A robot vacuum cleaner's left wheel hangs on a swinging arm that houses its gears. Design the arm's inner half; 60,000 a year. Millimetres from the axle; depth runs outward from the inner face.

- On a line rising 6° forward: two fixed 2 mm gear pins at 22.8 and 42.3, the motor at 57.3. Tip radii from the axle on: 18.5, 16.0, 12.3. The gears lie 3 to 13 deep; a screwed cover closes at 14.
- The motor sits on the inner face: boss 6.4, M2 screws 8.5 above and below.
- The axle's inner journal is 7.9. Tooth force: 39 N.
- The arm swings 20° on a 4 mm pin, fixed in it 56 forward and 14 below.
- With the arm down, measured from that pin: a stop 14 behind, 36.5 to 38.5 up; a switch lever to be pressed to 15.6 behind, 40 to 43.5 up, its tip 8.7 deep; a spring 48 up and 8.2 deep, pulling back with up to 6 N as the arm rises.
- Above that pin hang the tail of the robot's lid, which swings down to 47 up as the lid opens, and the tail's stop, down to 48 up. Both lie 0.1 to 4.5 deep.

The case is the arm itself, so gear centres and pivot come from one mould. ABS holds these distances well and takes screws directly.

The outline follows the gears: 21.2 mm radius at the axle, 13.5 mm at the motor, with straight sides between. Inside the 1.5 mm wall the tightest tooth gap is 0.6 mm, at the second gear. The floor is 2 mm thick, with bosses where the pins are pressed into 1.98 mm bores. The pivot pin is gripped over 4.5 mm and passes freely through the rest.

A horn rises from the pivot to meet the stop, switch and spring. It is 11.5 mm wide and 3 mm thick. From 43.5 mm up its inner 5.1 mm is cut away, which clears the lid's tail by 0.6 mm. Counted from 20 mm above the pin, the spring bends it to 6 x 28 / 17 = 10 MPa, and a gusset stiffens it further. A nib 1.6 mm high presses the lever. The spring hooks round a 3 x 3 mm neck.

Three bosses take the cover's screws.

CAD program (CadQuery, mm):

```python
"""Left gear case. The origin is on the axle at the inner face; x points forward, z outward.

gear_case() draws the right-hand twin, with y up. The mirror at the end makes it the left one, whose y points down."""

import math
import cadquery as cq

WALL = 2
RIB_DRAFT = 0.6
LEAD_IN = 0.3
SMALL_PILOT = 1.75
SMALL_BOSS = 4.8
PIN_TIGHT = 1.98
AXLE_X = -8
WHEEL_R = 33
CASE_Y, CASE_DEPTH, CASE_WALL, CASE_BIG, CASE_SMALL = 89, 14, 1.5, 21.2, 13.5
TRAIN_ANGLE = 6
STAGES = [(0.5, 12, 48), (0.6, 13, 52), (0.8, 12, 45)]  # module, pinion, wheel: 60 to 1
CASE_EARS = [(-17, 15.5), (34, -15.5), (71.5, 10)]
PIVOT_X = 48
PIVOT_Z = 19
PIVOT_D = 4
PIVOT_SEAT = 4.5
ARM_DROP = 20
HORN_BACK, HORN_T, HORN_W, HORN_SHOULDER, HORN_HOOK, HORN_TOP = 14, 3, 11.5, 43.5, 48, 52
AXLE_D = 8
SPRING_Y = 97.2
NIB, NIB_SPAN, NIB_FROM = 1.6, (39.3, 43.3), 7  # a nib on the horn presses the drop switch's lever flat, 1.1 past its usual trip
MOTOR_370 = (24.4, 30.8, 2, 10.5, 6.4, 8.5, 2)  # can, length, shaft, shaft's length, boss, screws from the middle, thread
SIDES = (1, -1)  # above and below the motor's shaft


def polar(r, angle, x=0, y=0):
    return x + r * math.cos(math.radians(angle)), y + r * math.sin(math.radians(angle))


def level(at, z, angle=0):
    """A level workplane at height z, its x axis turned by the angle."""
    return cq.Workplane(cq.Plane((*at, z), (*polar(1, angle), 0), (0, 0, 1)))


def block(plane, x0, x1, y0, y1, high, draft=RIB_DRAFT):
    """A drafted block that narrows away from the workplane."""
    return plane.moveTo((x0 + x1) / 2, (y0 + y1) / 2).rect(x1 - x0, y1 - y0).extrude(high, taper=draft)


def rib(a, b, root, tip, thick):
    """A drafted rib from a to b, this thick at its tip."""
    half = thick / 2 + abs(tip - root) * math.tan(math.radians(RIB_DRAFT))
    dx, dy = b[0] - a[0], b[1] - a[1]
    return block(level(a, root, math.degrees(math.atan2(dy, dx))), 0, math.hypot(dx, dy), -half, half, tip - root)


def post(at, root, tip, d):
    """A round boss, d across at its tip."""
    high = abs(tip - root)
    return cq.Solid.makeCone(d / 2 + high * math.tan(math.radians(RIB_DRAFT)), d / 2, high, cq.Vector(*at, root), cq.Vector(0, 0, tip - root))


def hole(at, z0, z1, d):
    return level(at, z0).circle(d / 2).extrude(z1 - z0)


def pilot(at, mouth, end, d, draft=RIB_DRAFT):
    """A cored hole with a lead-in, d across at its mouth."""
    r, deep = d / 2, end - mouth
    return (
        cq.Workplane("XZ", origin=(*at, 0))
        .polyline([
            (0, mouth),
            (r + LEAD_IN, mouth),
            (r, mouth + math.copysign(LEAD_IN, deep)),
            (r - abs(deep) * math.tan(math.radians(draft)), end),
            (0, end),
        ])
        .close()
        .revolve(360, (0, 0, 0), (0, 1, 0))
    )


def bore(at, mouth, end, d):
    """A straight hole with a lead-in, for a pin or a bush."""
    return pilot(at, mouth, end, d, 0)


def centres(stage):
    return stage[0] * (stage[1] + stage[2]) / 2


SECOND_AT, FIRST_AT, MOTOR_AT = [polar(sum(map(centres, STAGES[k:])), TRAIN_ANGLE) for k in (2, 1, 0)]  # in the gear case, from the axle
PIVOT_AT = (PIVOT_X - AXLE_X, PIVOT_Z - WHEEL_R)


def horn_level(z):
    return level(PIVOT_AT, z, -ARM_DROP)  # the horn stands upright when the wheel has dropped


def case_block(root, tip, grow=0):
    big, small, far = CASE_BIG + grow, CASE_SMALL + grow, math.hypot(*MOTOR_AT)
    touch = math.degrees(math.acos((big - small) / far))
    return (
        level((0, 0), root, TRAIN_ANGLE)
        .moveTo(*polar(big, -touch))
        .lineTo(*polar(small, -touch, far))
        .radiusArc((far + small, 0), -small)
        .radiusArc(polar(small, touch, far), -small)
        .lineTo(*polar(big, touch))
        .radiusArc((-big, 0), -big)
        .radiusArc(polar(big, -touch), -big)
        .close()
        .extrude(tip - root, taper=RIB_DRAFT)
    )


def motor_screws(motor, at=(0, 0)):
    return [(at[0], at[1] + way * motor[5]) for way in SIDES]


def horn():
    """The horn's blade, its gusset and its nib."""
    back, front = -HORN_BACK, HORN_T - HORN_BACK
    blade = block(horn_level(0), back, front, 20, HORN_TOP, HORN_W)
    gusset = (
        horn_level(0)
        .polyline([(back + 1, 20), (0, 20), (front, HORN_SHOULDER - 1), (back + 1, HORN_SHOULDER - 1)])
        .close()
        .extrude(WALL)
    )
    nib = block(horn_level(NIB_FROM), back - NIB, back + 0.5, *NIB_SPAN, HORN_W - NIB_FROM)
    return [blade, gusset, nib]


def horn_reliefs():
    """Room for the lid's tail beside the horn's head, and the inboard notch of the neck that the spring hooks round."""
    neck = SPRING_Y - CASE_Y - 1.5
    return [
        block(horn_level(-1), -HORN_BACK - 1, 0, low, high, deep + 1)
        for low, high, deep in ((HORN_SHOULDER, HORN_TOP + 1, neck - 1.6), (HORN_HOOK - 0.8, HORN_HOOK + 0.8, neck))
    ]


def gear_case():
    case = case_block(CASE_DEPTH, 0)
    for at in CASE_EARS:
        case = case.union(post(at, CASE_DEPTH, 0, SMALL_BOSS))
    case = case.union(post(PIVOT_AT, CASE_DEPTH, 0, 8.2))
    case = case.union(rib(PIVOT_AT, MOTOR_AT, CASE_DEPTH, 0, 3))
    # the horn takes the spring, works the drop switch and is the arm's lower stop
    for piece in horn():
        case = case.union(piece)
    case = case.cut(case_block(CASE_DEPTH, WALL, -CASE_WALL))
    for boss in (
        post((0, 0), WALL, 3, 12),
        post(FIRST_AT, WALL, 4.3, 4.6),
        post(SECOND_AT, WALL, 2.8, 4.6),
        *[post(at, 0, -2, 4.4) for at in (FIRST_AT, SECOND_AT)],
    ):
        case = case.union(boss)
    for tool in (
        bore((0, 0), 3, 0, AXLE_D + 0.15),
        *[bore(at, z, -1, PIN_TIGHT) for at, z in ((FIRST_AT, 4.3), (SECOND_AT, 2.8))],
        bore(MOTOR_AT, 0, WALL, MOTOR_370[4] + 0.1),
        *[hole(at, 0, WALL, 2.2) for at in motor_screws(MOTOR_370, MOTOR_AT)],
        *[pilot(at, CASE_DEPTH, WALL, SMALL_PILOT) for at in CASE_EARS],
        hole(PIVOT_AT, 0, PIVOT_SEAT, PIVOT_D - 0.04),
        pilot(PIVOT_AT, CASE_DEPTH, PIVOT_SEAT, PIVOT_D + 0.25),
        block(horn_level(HORN_W + 1), -HORN_BACK - 1, 0, HORN_HOOK - 0.8, HORN_HOOK + 0.8, SPRING_Y - CASE_Y + 1.5 - (HORN_W + 1)),
        *horn_reliefs(),
    ):
        case = case.cut(tool)
    return case


result = gear_case().mirror("XZ")
```
